The lower bearing of an 8,000 rpm spindle needs a seat that also closes the motor casing from below. Heights are from the casing's lower face, upward. The casing is 68 across, with a 48.04 bore and four tapped M4 holes on a 57 circle, at 0° and every 90°. The bearing, 22 × 7, lies from −4 to 3, and a circlip 14 across sits on the shaft below it. Inside the casing, the motor's lead block hangs down to 3.8, outside radius 15. Underneath hang a vacuum block with a 46 register, fixed by four M4 screws on 57 at 45°, and an encoder reader whose top is at −10, with two M2.5 screws at x ±9.5, y −17. The bearing is preloaded with 40 N; a chuck is pushed on with 30 N and may stick when pulled off. 200 a year.

This cap passes the casing's axis on to the bearing, so the bearing seat and the upper spigot are cut in one chucking. It is turned from 6061 and anodised.

The plate is 8 thick. The upper spigot, 48.00 across, enters the casing by 3, just under the lead block. Inside it a 28 boss rises to 6.5 and gives the bearing bore 3 of wall, still within radius 15.

Pushing on the chuck presses the bearing onto a ledge 2 wide. The 18 hole inside the ledge lets the shaft's circlip pass. A groove above the bearing takes a bore circlip, so a chuck that sticks does not pull against the preload spring alone.

Below, a 45.96 spigot 2 high centres the vacuum block, and its face carries the reader. The casing's screws are sunk 4.5, which keeps the block's seat clear.

The part in OpenSCAD (millimetres):

```openscad
// End cap.

$fn = 96;

CLEAR = 4.5;  // M4
BREAK = 0.5;  // chamfer on machined edges

MOTOR_D = 68;
MOTOR_PCD = 57;
PILOT_PLAY = 0.04;
STATOR_D = 48;
BOND = 0.04;  // play of a bonded seat
LOWER_BEARING = [8, 22, 7, 12.5];
CAP_T = 8;
CAP_SPIGOT_H = 3;
CAP_BORE = 18;
CAP_COUNTERBORE = 8;
CAP_SINK = 4.5;
LOWER_Z = CAP_SPIGOT_H - LOWER_BEARING[2];
BORE_CLIP_D = 23;
BORE_CLIP_W = 1.1;
CAP_BOSS_D = 28;
CAP_TOP = 6.5;
READER_Z = -CAP_T - 2;
READER_SCREWS = [[-9.5, -17], [9.5, -17]];
CHAMBER_D = 46;

eps = 0.01;

// Places evenly spaced on a circle.
module circle_of(d, start = 0, count = 4) {
    for (k = [0 : count - 1])
        rotate(start + 360 * k / count) translate([d / 2, 0, 0]) children();
}

// Through hole along z.
module hole(d) {
    translate([0, 0, READER_Z - 1]) cylinder(d = d, h = CAP_TOP - READER_Z + 2);
}

module turned_body() {
    motor_r = MOTOR_D / 2;
    boss_r = CAP_BOSS_D / 2;
    stator_r = (STATOR_D + BOND - PILOT_PLAY) / 2;
    chamber_r = (CHAMBER_D - PILOT_PLAY) / 2;
    bore_r = CAP_BORE / 2;
    seat_r = LOWER_BEARING[1] / 2;
    clip_r = BORE_CLIP_D / 2;

    rotate_extrude($fn = 192) polygon([
        // chamber spigot
        [bore_r, READER_Z],
        [chamber_r - BREAK, READER_Z],
        [chamber_r, READER_Z + BREAK],
        [chamber_r, -CAP_T],
        // flange
        [motor_r - BREAK, -CAP_T],
        [motor_r, -CAP_T + BREAK],
        [motor_r, -BREAK],
        [motor_r - BREAK, 0],
        // stator spigot
        [stator_r, 0],
        [stator_r, CAP_SPIGOT_H - BREAK],
        [stator_r - BREAK, CAP_SPIGOT_H],
        // boss
        [boss_r, CAP_SPIGOT_H],
        [boss_r, CAP_TOP - BREAK],
        [boss_r - BREAK, CAP_TOP],
        [seat_r + BREAK, CAP_TOP],
        [seat_r, CAP_TOP - BREAK],
        // clip groove
        [seat_r, CAP_SPIGOT_H + BORE_CLIP_W],
        [clip_r, CAP_SPIGOT_H + BORE_CLIP_W],
        [clip_r, CAP_SPIGOT_H],
        [seat_r, CAP_SPIGOT_H],
        // bearing seat
        [seat_r, LOWER_Z],
        [bore_r, LOWER_Z]
    ]);
}

module cap() {
    difference() {
        turned_body();
        circle_of(MOTOR_PCD) {
            hole(CLEAR);
            translate([0, 0, -CAP_T - eps])
                cylinder(d = CAP_COUNTERBORE, h = CAP_SINK + eps);
        }
        circle_of(MOTOR_PCD, 45) hole(4);
        for (p = READER_SCREWS)
            translate(p) hole(2.5);
    }
}

cap();
```
